At the centre of a robot tool changer's wrist half, one part must guide the locking bolts and carry the tool: 9.8 kN of pull and 2,700 N m. Taking the mating face as datum, in mm, it seats in a 184 H7 recess 11.3 deep, with twelve M10 threads on a 134 circle; six M10 wrist screws pass on a 160 circle; and the tool's ring, 102.5 in bore, slides over it into 29 of free depth, with pockets 18 deep for the wrist screws' heads, which stand 5.5 above the face. Seven greased 12 mm bolts slide radially 16.5 above the face, with M4 set screws on a 65 circle stopping their springs, while a cam 41.94 across runs on the axis and the piston's crown, 50 to 94.6 across, rises to 3.5 below the face. The part's back closes the piston's 100 mm air cylinder, at up to 7 bar, against an O-ring 116 across in the recess's floor, and the air comes in 53.7 off the axis; 200 are needed a year.

Bolts and cam slide in this part under load, so it is 420 stainless: turned, drilled and milled soft, hardened, then ground on its fits and honed for the bolts.

A boss 28 mm high stands on a flange that fills the recess. Its root is 102.2 mm across and guides the ring closely; its head tapers to 91 mm to find the way in. The back is hollowed for the piston's crown, which leaves a neck of 6.7 mm beside the 5 mm root fillet. Even if it carried the whole moment alone, moment and pull would put at most about 375 N on a millimetre of it, a mean of 56 MPa before bending.

The wrist screws sit in 20 mm counterbores with 6.8 mm of steel beneath, so they clamp insert and body to the wrist together. Each bolt bore has a countersunk mouth.

The part in CadQuery (millimetres):

```python
"""Insert."""

import cadquery as cq
from math import cos, radians, sin

M4, M10 = 4, 10
CLEAR = {M4: 4.5, M10: 11}
EDGE = 0.3  # the break on the holes' open edges
RELIEF = 0.3
RECESS_R, LEAD_IN, PILOT_PLAY = 92, 0.5, 0.03
FLANGE_R = 80
FLANGE_ANGLES = range(0, 360, 60)
INSERT_BACK = -11.3
INSERT_SCREW_R = 67
INSERT_SCREW_ANGLES = range(15, 360, 30)
AIR_ROOM_R = 55.5
FRONT_AIR_H = 1.3
BOSS_H, BOSS_FACE_R, BOSS_R, BOSS_LEAD_Z, BOSS_EDGE = 28, 45.5, 49, 21, 1.5
BOSS_ROOT_R, BOSS_ROOT_Z, BOSS_WAIST_Z, BOSS_FILLET = 51.1, 8.5, 15, 5
STEP_R = 67  # the insert is relieved once more outside this circle, the ring inside it
MOUNT_BORE_D, MOUNT_BORE_DEPTH, MOUNT_SINK_D, FLOOR_FILLET = 20, 4.5, 13, 1
NEST_INNER_R, NEST_OUTER_R, NEST_Z = 24.5, 47.8, -3  # room for the piston's crown
SINK_D = 20.6  # for DIN 7991 M10
CAM_BORE_R, CAM_MOUTH_R, CAM_MOUTH_H = 21, 19, 3.5  # bore behind the mouth
BOLT_COUNT = 7
BOLT_Z = 16.5
BOLT_D = 12
BOLT_MOUTH_D = 13
BOLT_SINK_D = BOLT_MOUTH_D + 2 * (BOSS_ROOT_R - BOSS_R)  # the same countersink, measured at the boss's root
BOLT_ANGLES = [270 + 360 / BOLT_COUNT * k for k in range(BOLT_COUNT)]
KEEPER_R = 32.5
CAM_NOSE_R = 16


def polar(r, angle):
    return r * cos(radians(angle)), r * sin(radians(angle))


def circle_of(r, angles, z=0):
    return [(*polar(r, a), z) for a in angles]


def outline(points):
    """A closed sketch through points; a third number rounds that corner."""
    corners = [p[:2] for p in points]
    sketch = cq.Sketch().polygon([*corners, corners[0]])
    for x, y, radius in (p for p in points if len(p) == 3):
        sketch = sketch.vertices(cq.selectors.NearestToPointSelector((x, y, 0))).fillet(radius).reset()
    return sketch


def turned(points):
    return cq.Workplane("XZ").placeSketch(outline(points)).revolve(360, (0, 0, 0), (0, 1, 0))


def mouth(d):
    """The room that breaks the edge of a hole."""
    return turned([(0, 0), (d / 2 + EDGE, 0), (d / 2, -EDGE), (0, -EDGE)])


def sunk(head, d, depth):
    """A 90 degree countersink over a through hole."""
    return turned([(0, 1), (head / 2, 1), (head / 2, 0), (d / 2, (d - head) / 2), (d / 2, -depth), (0, -depth)])


def drilled(room, places):
    return cq.Workplane("XY").pushPoints(places).eachpoint(lambda loc: room.val().moved(loc))


PILOT_R = RECESS_R - PILOT_PLAY
INSERT_BOSS = [(BOSS_FACE_R, BOSS_H, BOSS_EDGE), (BOSS_R, BOSS_LEAD_Z), (BOSS_R, BOSS_WAIST_Z), (BOSS_ROOT_R, BOSS_ROOT_Z),
               (BOSS_ROOT_R, -RELIEF, BOSS_FILLET), (STEP_R - RELIEF, -RELIEF), (STEP_R, -2 * RELIEF), (PILOT_R - LEAD_IN, -2 * RELIEF), (PILOT_R, -2 * RELIEF - LEAD_IN)]
INSERT_REAR = [(PILOT_R, INSERT_BACK + 1), (PILOT_R - 1, INSERT_BACK)]
INSERT_BORE = [(CAM_BORE_R + 0.7, INSERT_BACK), (CAM_BORE_R, INSERT_BACK + 2), (CAM_BORE_R, BOSS_H - CAM_MOUTH_H, 0.5),
               (CAM_MOUTH_R, BOSS_H - CAM_MOUTH_H), (CAM_MOUTH_R, BOSS_H)]
INSERT_NEST = [(AIR_ROOM_R, INSERT_BACK), (AIR_ROOM_R, INSERT_BACK + FRONT_AIR_H, FLOOR_FILLET), (NEST_OUTER_R, INSERT_BACK + FRONT_AIR_H),
               (NEST_OUTER_R, NEST_Z, FLOOR_FILLET), (NEST_INNER_R, NEST_Z, FLOOR_FILLET), (NEST_INNER_R, INSERT_BACK)]

counterbore = turned([(0, 0), (MOUNT_BORE_D / 2, 0), (MOUNT_BORE_D / 2, -MOUNT_BORE_DEPTH, FLOOR_FILLET), (0, -MOUNT_BORE_DEPTH)])
body = (
    turned(INSERT_BOSS + INSERT_REAR + INSERT_NEST + INSERT_BORE)
    .cut(drilled(sunk(SINK_D, CLEAR[M10], -INSERT_BACK), circle_of(INSERT_SCREW_R, INSERT_SCREW_ANGLES, -RELIEF)))
    .cut(drilled(counterbore, circle_of(FLANGE_R, FLANGE_ANGLES)))
    .cut(drilled(sunk(MOUNT_SINK_D, CLEAR[M10], -INSERT_BACK), circle_of(FLANGE_R, FLANGE_ANGLES, -MOUNT_BORE_DEPTH)))
)

# the bolts' holes run inward from the boss's root
bolt_hole = (
    sunk(BOLT_SINK_D, BOLT_D, BOSS_ROOT_R - CAM_NOSE_R)
    .rotate((0, 0, 0), (0, 1, 0), 90)
    .translate((BOSS_ROOT_R, 0, BOLT_Z))
)
for angle in BOLT_ANGLES:
    body = body.cut(bolt_hole.rotate((0, 0, 0), (0, 0, 1), angle))

keeper_holes = (
    cq.Workplane("XY", origin=(0, 0, BOSS_H))
    .pushPoints([polar(KEEPER_R, a) for a in BOLT_ANGLES])
    .circle(M4 / 2)
    .extrude(-(BOSS_H - BOLT_Z))
)
body = (
    body.cut(keeper_holes)
    .cut(mouth(2 * CAM_MOUTH_R).translate((0, 0, BOSS_H)))
    .cut(drilled(mouth(M4), circle_of(KEEPER_R, BOLT_ANGLES, BOSS_H)))
    .cut(drilled(mouth(MOUNT_BORE_D), circle_of(FLANGE_R, FLANGE_ANGLES, -2 * RELIEF)))
)

result = body
```
